- It caps one end of a stator tooth, so that the coil's turns cross the steel without touching it and can't slip off. 24 a motor, 480,000 a year.
- Datum: end face of the stack, and the motor's axis.
- Tooth: 10 mm wide. The slot films on both flanks stand 3 mm above the stack.
- Coil: 48 turns of 0.85 mm wire, laid by a needle under tension, between 42.7 and 52.5 mm from the axis. It builds up 4.9 mm at its inner end and 6 mm at its outer end.
- A 2 mm hole in the stack, 54 mm from the axis on the tooth's centre line, is free for locating.
- The stator's bore has a radius of 40 mm. Neighbouring teeth are 30° apart.
- A flat circuit board rests on the rear caps, 10.5 mm above the stack.
- Class F heat, varnish and soldering nearby.

Wire tension, soldering and class F heat call for a stiff, heat-proof plastic, and the quantity for a mould. I choose PPS with 40% glass.

The turns cross on a saddle 4 mm high. That is 1 mm above the films, and its edges have a 1 mm radius, so the wire isn't bent sharply where it turns down over the films. The saddle is cored from below to a wall of 1.6 mm, which avoids sink marks and saves time in the mould.

Two cheeks keep the coil in place. The inner one is as wide as the tooth and 1.6 mm thick. The outer one is 24 mm wide and 2 mm thick, and leaves about 4 mm to its neighbour. Both are 10.5 mm high: the coil ends at 10 mm, so the board rests on the cheeks and not on the wire.

A 1.8 mm peg, 3 mm long, locates the cap until the coil traps it. The mould parts on the face that lies on the stack, with 1° of draft.

CAD program (OpenSCAD, mm):

```openscad
// Tooth insulator. Caps a tooth between the cuffs of two liners: z = 0 lies on the stack's end, and a peg goes into it.

$fn = 96;
eps = 0.01;

DRAFT_OUT = 1;
TOOTH_W = 10;
YOKE = 53;
CUFF = 3;
INSULATOR_WALL = 1.6;
INSULATOR_CAP = CUFF + 1;
INSULATOR_H = 10.5;
OUTER_CHEEK_T = 2;
OUTER_CHEEK_W = 24;
PEG_AT = YOKE + OUTER_CHEEK_T / 2;
PEG_D = 1.8;
PEG_L = 3;
PEG_CHAMFER = 0.3;
COIL_IN = 42.7;

CORE_DRAFT = 2;
CORE_R = 1;

flank = TOOTH_W / 2;

module saddle_profile() {
    hull() {
        // rounded top corners
        offset(r = 1) offset(delta = -1)
            polygon([[-flank, 0], [flank, 0],
                     [flank - 0.07, INSULATOR_CAP], [0.07 - flank, INSULATOR_CAP]]);
        // sharp bottom corners
        polygon([[-flank, 0], [flank, 0], [0, 1]]);
    }
}

module core() {
    h = INSULATOR_CAP - INSULATOR_WALL;
    dx = (YOKE - COIL_IN - 0.4) / 2 - CORE_R;
    dy = TOOTH_W / 2 - INSULATOR_WALL - CORE_R;
    translate([(COIL_IN + YOKE) / 2, 0, -eps])
        hull()
            for (x = [-dx, dx], y = [-dy, dy])
                translate([x, y, 0])
                    cylinder(h = h + eps,
                             r1 = CORE_R + eps * tan(CORE_DRAFT),
                             r2 = CORE_R - h * tan(CORE_DRAFT));
}

module cheek(t, w) {
    inset = 2 * INSULATOR_H * tan(DRAFT_OUT);
    linear_extrude(height = INSULATOR_H, scale = [(t - inset) / t, (w - inset) / w])
        square([t, w], center = true);
}

module peg() {
    r = PEG_D / 2;
    tip_r = r - PEG_L * tan(DRAFT_OUT);
    rotate_extrude()
        polygon([
            [0, -PEG_L],
            [tip_r - PEG_CHAMFER, -PEG_L],
            [tip_r + PEG_CHAMFER * sin(DRAFT_OUT), -PEG_L + PEG_CHAMFER * cos(DRAFT_OUT)],
            [r, 0],
            [r, eps],
            [0, eps]
        ]);
}

union() {
    // the saddle that the turns cross, cored from below
    difference() {
        translate([COIL_IN - 0.5, 0, 0])
            rotate([90, 0, 90])
                linear_extrude(height = YOKE - COIL_IN + 1)
                    saddle_profile();
        core();
    }
    // inner and outer cheeks
    translate([COIL_IN - INSULATOR_WALL / 2, 0, 0])
        cheek(INSULATOR_WALL, TOOTH_W);
    translate([PEG_AT, 0, 0]) {
        cheek(OUTER_CHEEK_T, OUTER_CHEEK_W);
        peg();
    }
}
```
